The stator of an eight-pole servo motor is built from twelve separate stacks, one tooth each, so that every coil can be wound in the open. You are designing the sheet. A stack is 23 mm long: 45 of these sheets plus a closing one.

From the motor's axis: the rotor's radius is 15.15 mm and needs a 0.35 mm gap. The closed ring measures 55.09 mm across and is squeezed by the frame, so neighbouring stacks must stay in line. Each tooth carries 80 turns of wire, 0.46 mm over the enamel, on 0.18 mm paper, built up no more than 2.9 mm from it, with 0.2 mm kept to the middle of the slot. An insulator's 1.4 mm peg enters the stack at 25.7 mm radius, on the tooth's centreline.

The field alternates at up to 333 Hz, and cogging must stay low. Yearly need: 27 million.

At 27 million a year the sheet is stamped from 0.5 mm M400-50A, and the die also joins the stack. Two 1 mm half-sheared pegs, 0.3 mm high, press into the pits of the next sheet with 0.02 mm of interference.

The tooth is 4.8 mm wide. Half its flux turns each way into the back, which needs 2.4 mm; the back is 2.7 mm deep at its thinnest, at the joint. The coil space beside the tooth is about 18.3 mm², against 80 x 0.46² = 16.9 mm² for the wire. Tips 1.0 to 1.2 mm thick close the slot to a 0.9 mm mouth, which limits cogging.

A round tongue of 0.55 mm radius on one side fits a groove of 0.57 mm on the other, keying each stack to the next. The 1.5 mm peg hole lies on the centreline, where the flux divides, so it obstructs little.

The model, in build123d:

```python
"""Stator lamination. One T: the tooth points along -x to the motor's axis, a tongue keys it to the next."""

from math import cos, radians, sin, tan
from build123d import *

SQUARE = 60
HALF = SQUARE / 2
STATOR_D = 55
TEETH = 12
SHEET_T = 0.5
TOOTH_PITCH = 360 / TEETH
BORE_D, SHRINK = 31, 0.09  # the ring of stacks, bonded by cast resin, is gauged outside to +-0.02, and the frame is shrunk on at 180 C
TOOTH_W, TIP_R, YOKE_R, SLOT_MOUTH, SLOT_R = 4.8, 16.3, 24, 0.9, 0.3
TONGUE_AT, TONGUE_R = 26.2, 0.55
DIMPLE_D, DIMPLE_H, DIMPLE_PRESS, TOOTH_DIMPLES = 1, 0.3, 0.02, [(18.5, 0), (23.4, 0)]
PEG_AT = 25.7
PEG_HOLE = 1.5
UP = (Align.CENTER, Align.CENTER, Align.MIN)


def polar(radius, angle):
    return radius * cos(radians(angle)), radius * sin(radians(angle))


def taper(height, angle):
    return height * tan(radians(angle))


def sector_y(x, gap=0):
    """Half the width of one segment at x, less a gap to its neighbour."""
    return taper(x, TOOTH_PITCH / 2) - gap / cos(radians(TOOTH_PITCH / 2))


TOOTH_SIDE = [(BORE_D / 2 - 1, sector_y(BORE_D / 2 - 1, SLOT_MOUTH / 2)), (TIP_R, sector_y(TIP_R, SLOT_MOUTH / 2)), (TIP_R, TOOTH_W / 2),
              (YOKE_R, TOOTH_W / 2), (YOKE_R, sector_y(YOKE_R)), (HALF, sector_y(HALF))]
TOOTH_OUTLINE = [(x, -y) for x, y in TOOTH_SIDE] + TOOTH_SIDE[::-1]


def pack_sheet(outline, dimples, last):
    """The die presses each sheet's half-sheared pegs into the pits of the next; the last sheet of a pack is pierced instead."""
    with BuildPart() as sheet:
        extrude(outline, SHEET_T)
        with Locations(dimples):
            Cylinder((DIMPLE_D - DIMPLE_PRESS) / 2, SHEET_T if last else DIMPLE_H, align=UP, mode=Mode.SUBTRACT)
        if not last:
            with Locations([(x, y, SHEET_T) for x, y in dimples]):
                Cylinder(DIMPLE_D / 2, DIMPLE_H, align=UP)
    return sheet.part


last = False

with BuildSketch() as outline:
    Polygon(*TOOTH_OUTLINE, align=None)
    Circle((STATOR_D + SHRINK) / 2, mode=Mode.INTERSECT)
    Circle(BORE_D / 2, mode=Mode.SUBTRACT)
    fillet(outline.vertices().filter_by(lambda v: v.X < YOKE_R + 0.01 and abs(v.Y) < TOOTH_W), SLOT_R)
    with Locations(polar(TONGUE_AT, TOOTH_PITCH / 2)):
        Circle(TONGUE_R)
    with Locations(polar(TONGUE_AT, -TOOTH_PITCH / 2)):
        Circle(TONGUE_R + 0.02, mode=Mode.SUBTRACT)
    with Locations((PEG_AT, 0)):
        Circle(PEG_HOLE / 2, mode=Mode.SUBTRACT)

result = pack_sheet(outline.sketch, TOOTH_DIMPLES, last)
```
